An atomizer head hangs on each boom tip of a crop sprayer, and this is its upper shell. It keeps pesticide off a small motor and joins the head to the boom. Heights are from the underside of the head's base. The base's 50 mm flange ends at 11 mm, with a spigot 28.6 mm across and 3 mm high, and three M3 threads on a 20 mm radius at 30, 150 and 270 degrees. The motor is 24.4 mm across; its two terminals, 5 mm out toward 0 degrees and 4 mm to either side, reach 42 mm. The 12 mm boom comes from 180 degrees, rising 11.5 degrees, and its axis meets the head's at 55 mm. It has a 2.5 mm hole on top, 5.5 mm from its end, and brings two leads and a 6 mm hose. The hose must get to a valve with a 6 mm hexagon on the base, 20.5 mm out at 0 degrees. 400 a year.

The liquid and its drift reach every face, so I choose acetal. Most of the form is round and is turned; the cross holes follow on the mill.

The body is 32 mm across at its foot and tapers slightly. With a 26 mm bore, the wall round the motor is 3 mm just above the spigot's seat and 2.2 mm at the roof. The seat, 28.7 mm across, ends 1 mm above the flange and leaves a wall of only 1.6 mm there. The roof of the bore is at 44 mm, just over the terminals, and the solid top above it holds the boom. The boom's seat is reamed to 12.03 mm. An M4 set screw with a cone point comes down through the dome into the boom's hole, so one screw holds the head and sets it upright.

Past the boom's end the ways part. The leads drop through a 9 mm well to the terminals, and the hose leaves by an 8 mm hole that dips 15 degrees, so water doesn't run in along it. A 9 mm notch in the flange lets the valve's hexagon turn.

CAD program (build123d, mm):

```python
"""Head housing. z = 0 is the underside of the head's base; the boom comes from -x, the hose leaves toward +x."""

import math
from build123d import *

M3_HOLE = 3.2
BOOM_D = 12
BOOM_WALL = 1
BOOM_RISE = 11.5
HEAD_BOOM_Z = 55  # where the boom's line meets the head's axis
HEAD_BOOM_STOP = 2
BOOM_SEAT_D = 12.03
BOOM_SEAT_MOUTH = 13
FLANGE_D = 50
FLANGE_T = 3
HOUSING_D = 32
HOUSING_H = 55
HOUSING_DOME = 6
HOUSING_TAPER = 1.4
HOUSING_SEAT = (28.7, 4)
HOUSING_BORE = 26
HOUSING_ROOF = 44
LEAD_WELL = (9, 6)  # diameter and place of the motor lead's way
HEAD_SCREW_R = 20
HEAD_SCREW_ANGLES = (30, 150, 270)  # clear of the boom, for the key
BOOM_SCREW_AT = 5.5  # from the boom's end
BOOM_SCREW = (4, 10)
HOSE_EXIT = 8  # closed round the hose with a bead of sealant
HOSE_EXIT_AT = (4, 0, 57)
HOSE_EXIT_DIP = 15
VALVE_NOTCH = 9
BASE_H = 11
HOUSING_TOP = BASE_H + HOUSING_H


def sin(degrees):
    return math.sin(math.radians(degrees))


def cos(degrees):
    return math.cos(math.radians(degrees))


def tan(degrees):
    return math.tan(math.radians(degrees))


def polar(radius, angle, across=0):
    return (radius * cos(angle) - across * sin(angle), radius * sin(angle) + across * cos(angle))


def facing(at, z_dir, x_dir=None):
    """The place at a point whose z axis points the given way."""
    return Plane(origin=Vector(at), z_dir=z_dir, x_dir=x_dir).location


def turned(profile):
    """A round piece about z from its half section of (radius, z)."""
    with BuildPart() as piece:
        with BuildSketch(Plane.XZ):
            Polygon(*profile, align=None)
        revolve(axis=Axis.Z)
    return piece.part


def drilled(at, along, d, depth, tap=0, tap_depth=0, sink=0):
    """What a 118 degree drill takes away, and the tap or the countersink after it."""
    mouth = [(tap / 2, 0), (tap / 2, tap_depth), (d / 2, tap_depth)] if tap else [(sink / 2, 0), (d / 2, (sink - d) / 2)] if sink else [(d / 2, 0)]
    return turned([(0, 0), *mouth, (d / 2, depth), (0, depth + d / 2 / tan(59))]).moved(facing(at, along))


BOOM_WAY = Vector(cos(BOOM_RISE), 0, sin(BOOM_RISE))
HOSE_EXIT_WAY = Vector(cos(HOSE_EXIT_DIP), 0, -sin(HOSE_EXIT_DIP))
BOOM_MOUTH = Vector(0, 0, HEAD_BOOM_Z) - BOOM_WAY * FLANGE_D / 2
BOOM_UP = Vector(-sin(BOOM_RISE), 0, cos(BOOM_RISE))
BOOM_SCREW_ON = Vector(0, 0, HEAD_BOOM_Z) - BOOM_WAY * (HEAD_BOOM_STOP + BOOM_SCREW_AT)
BOOM_SCREW_HOLE = (BOOM_SCREW_ON + BOOM_UP * 13, -BOOM_UP, 3.3, 9.5)
BOOM_SEAT_L = FLANGE_D / 2 - HEAD_BOOM_STOP + 0.5
HOUSING_HOLES = [  # mouth, way, diameter, depth
    (BOOM_MOUTH, BOOM_WAY, BOOM_D - 2 * BOOM_WALL, FLANGE_D / 2 + 4),
    (BOOM_MOUTH, BOOM_WAY, BOOM_SEAT_MOUTH, FLANGE_D / 2 - 13.5),
    (HOSE_EXIT_WAY * HOUSING_D / 2 + HOSE_EXIT_AT, -HOSE_EXIT_WAY, HOSE_EXIT, HOUSING_D / 2),
    (Vector(LEAD_WELL[1], 0, HOUSING_ROOF), Vector(0, 0, 1), LEAD_WELL[0], HEAD_BOOM_Z - HOUSING_ROOF)]


def valve_notch():
    with BuildSketch(Plane.XY.offset(BASE_H)) as notch:
        with Locations((HOUSING_D / 2 + 0.3, 0)):  # the valve's hexagon turns in it
            RectangleRounded(12, VALVE_NOTCH, 1.6, align=(Align.MIN, Align.CENTER))
    return notch.sketch


r, flange, top = HOUSING_D / 2, FLANGE_D / 2, HOUSING_TOP
with BuildPart() as housing:
    with BuildSketch(Plane.XZ) as section:
        Polygon((HOUSING_SEAT[0] / 2, BASE_H), (flange, BASE_H), (flange, BASE_H + FLANGE_T), (r, BASE_H + FLANGE_T), (r - HOUSING_TAPER, top), (0, top), (0, HOUSING_ROOF), (HOUSING_BORE / 2, HOUSING_ROOF),
                (HOUSING_BORE / 2, BASE_H + HOUSING_SEAT[1]), (HOUSING_SEAT[0] / 2, BASE_H + HOUSING_SEAT[1]), align=None)
        fillet(section.vertices().group_by(Axis.Y)[-1].sort_by(Axis.X)[-1], HOUSING_DOME)
    revolve(axis=Axis.Z)
    extrude(valve_notch(), FLANGE_T, mode=Mode.SUBTRACT)
    with Locations(*[polar(HEAD_SCREW_R, a) for a in HEAD_SCREW_ANGLES]):
        Hole(M3_HOLE / 2)
    for mouth, way, d, depth in HOUSING_HOLES:
        add(drilled(mouth, way, d, depth), mode=Mode.SUBTRACT)
    add(drilled(BOOM_MOUTH, BOOM_WAY, BOOM_SEAT_D, BOOM_SEAT_L), mode=Mode.SUBTRACT)
    add(drilled(*BOOM_SCREW_HOLE, BOOM_SCREW[0], BOOM_SCREW_HOLE[3] - 1), mode=Mode.SUBTRACT)

result = housing.part
```
